An electronics box slides lengthwise through two upright plates in a boat's deck stand, and each of its lower corners needs a guide at each plate. The box corner has a 30 mm radius; take its centre as datum, x outward and y up. The plate's opening clears the box by 2.5 mm, and its flat face reaches x = 55. It has M5 threads at (22, -50) and (43, -30). A base plate lies 73 mm below the datum. Two runners, ending at x = -6, carry the box's weight, so the guide takes only side thrust as the boat rolls. The painted box is pushed in and pulled out by hand and must not catch from either direction. Salt spray reaches everything. We need 160 a year.

The guide must centre a painted corner without carrying it. An arc of 30.5 mm radius leaves 0.5 mm round the box, well inside the plate's 2.5 mm, so the box touches nylon before it touches the plate's edge.

PA12 doesn't corrode and is kind to paint. The shape has a conical lead-in on both faces, which a flat-cut piece would need two further operations for; sintering gives it directly, and 160 a year don't pay for a mould.

The body is 12 mm thick. Each lead-in opens the arc by 3 mm over 3 mm of depth, leaving a 6 mm straight land in the middle. Because both faces are alike, the same piece serves left and right. The two 5.5 mm holes lie about 20 mm outside the arc, so the screw heads stay clear of the sliding box.

The model, in build123d:

```python
"""Box rest. Guides a corner of the box, with a lead-in on both sides; the origin is the centre of that corner."""

import math
from build123d import *

CLEAR = {3: 3.4, 4: 4.5, 5: 5.5, 6: 6.6, 8: 9}
SLIDE_PLAY = 0.5
BOX_R = 30
REST_T, REST_LEAD, REST_SCREWS = 12, 3, [(22, -50), (43, -30)]
DOWN = (Align.CENTER, Align.CENTER, Align.MAX)


def facing(at, way, x=None):
    """A place whose z points along way."""
    return Plane(at, x_dir=x, z_dir=way).location


def holes(d, points):
    with Locations(*points):
        Circle(d / 2, mode=Mode.SUBTRACT)


def outline(points, mode=Mode.ADD):
    area = sum(a[0] * b[1] - a[1] * b[0] for a, b in zip(points, [*points[1:], points[0]]))
    Polygon(*(points if area > 0 else points[::-1]), align=None, mode=mode)


def round_corners(sketch, r, where=lambda v: True):
    fillet([v for v in sketch.vertices() if where(v)], r)


r = BOX_R + SLIDE_PLAY
with BuildPart() as part:
    with BuildSketch() as plan:
        outline([(2, -20), (2, -62), (36, -62), (55, -42), (55, -14), (20, -14)])
        round_corners(plan, 4, lambda v: math.hypot(v.X, v.Y) > BOX_R)
        Circle(r, mode=Mode.SUBTRACT)
        holes(CLEAR[5], REST_SCREWS)
    extrude(amount=REST_T)
    with Locations(facing((0, 0, 0), (0, 0, -1)), Pos(0, 0, REST_T)):
        Cone(r - 1, r + REST_LEAD, REST_LEAD + 1, align=DOWN, mode=Mode.SUBTRACT)

result = part.part
```
